One block must share spray mist and blow-off air among 47 thin tubes. Datum: the middle of its underside, x across the rows, y along them.

- Tubes point down in three rows at x = -20, 0 and 20, at 18 mm pitch: 16, 15 and 16. The outer rows end at y = ±135, the middle one at ±126.
- Each tube has a push-in fitting with an M10 x 1 thread 7 mm long and a 12 mm hexagon, turned by a key from inside.
- The rows may not leak into each other.
- A flat lid, 82 x 292, closes the top on a rubber gasket. It feeds the rows at (-20, -90), (0, 0) and (20, 90). It has through holes for M6 at (±35, ±135), and M6 threads in its underside at (±33, ±18).
- Pressure 6 bar; hot, wet surroundings.
- 300 a year.

Three long open channels are easier to mill, clean and inspect than deep drillings, and the lid closes them. I make the block from 6061 aluminium, 82 x 292 x 25 mm, to match the lid.

Each gallery is 11 mm wide, 12 deep and 281 long. Between galleries 9 mm of flat land remains for the gasket, which keeps the rows apart. Of the 13 mm floor, a counterbore of 14.5 mm takes 5 mm, so the fitting's hexagon sits partly inside. The remaining 8 mm holds its 7 mm thread. At 18 mm pitch, 3.5 mm of metal is left between counterbores.

At 6 bar the galleries push on the lid with 3 x 11 x 281 x 0.6 = 5.6 kN. Eight M6 screws share this, 0.7 kN each. Four enter threads at the corners from above; the other four pass up from below near the middle, with their heads sunk 7 mm.

The model, in CadQuery:

```python
"""Manifold."""

import cadquery as cq

THREADS = {"M6": (6, 1, 5), "M10x1": (10, 1, 9)}
CLEAR = {6: 6.6}  # clearance holes, ISO 273
SINK_D = {6: 11}  # counterbores
MAN_W = 82
MAN_L = 292
MAN_T = 25
ROW_X = 20
TUBE_PITCH = 18
ROW_COUNT = 16
OUTER_YS = [TUBE_PITCH * (k - (ROW_COUNT - 1) / 2) for k in range(ROW_COUNT)]
MIDDLE_YS = [y + TUBE_PITCH / 2 for y in OUTER_YS[:-1]]
TUBES = [(x, y) for x, ys in ((-ROW_X, OUTER_YS), (0, MIDDLE_YS), (ROW_X, OUTER_YS)) for y in ys]
FITTING_SINK_D, FITTING_SUNK = 14.5, 5  # its body stands in a counterbore
GALLERY_W, GALLERY_DEPTH, GALLERY_L = 11, 12, 281
BOLT_X = 33
LID_BOLTS, LID_SCREWS = [[(a * x, b * y) for a in (-1, 1) for b in (-1, 1)] for x, y in ((35, 135), (BOLT_X, TUBE_PITCH))]


def tap(body, points, thread, depth):
    """A tapped hole, drilled three pitches deeper."""
    major, pitch, core = THREADS[thread]
    return body.pushPoints(points).cboreHole(core, major, depth, depth + 3 * pitch)


def make_manifold():
    manifold = (
        cq.Workplane("XY")
        .box(MAN_W, MAN_L, MAN_T, centered=(True, True, False))
        .faces(">Z")
        .workplane(origin=(0, 0, MAN_T))
        .rarray(ROW_X, 1, 3, 1)
        .slot2D(GALLERY_L, GALLERY_W, 90)
        .cutBlind(-GALLERY_DEPTH)
    )
    manifold = (
        manifold.faces("<Z")
        .workplane(origin=(0, 0, 0))
        .pushPoints(TUBES)
        .cboreHole(THREADS["M10x1"][0], FITTING_SINK_D, FITTING_SUNK)
    )
    manifold = tap(manifold.faces(">Z").workplane(origin=(0, 0, MAN_T)), LID_BOLTS, "M6", 17)
    return (
        manifold.faces("<Z")
        .workplane(origin=(0, 0, 0))
        .pushPoints(LID_SCREWS)
        .cboreHole(CLEAR[6], SINK_D[6], 7)
    )


result = make_manifold()
```
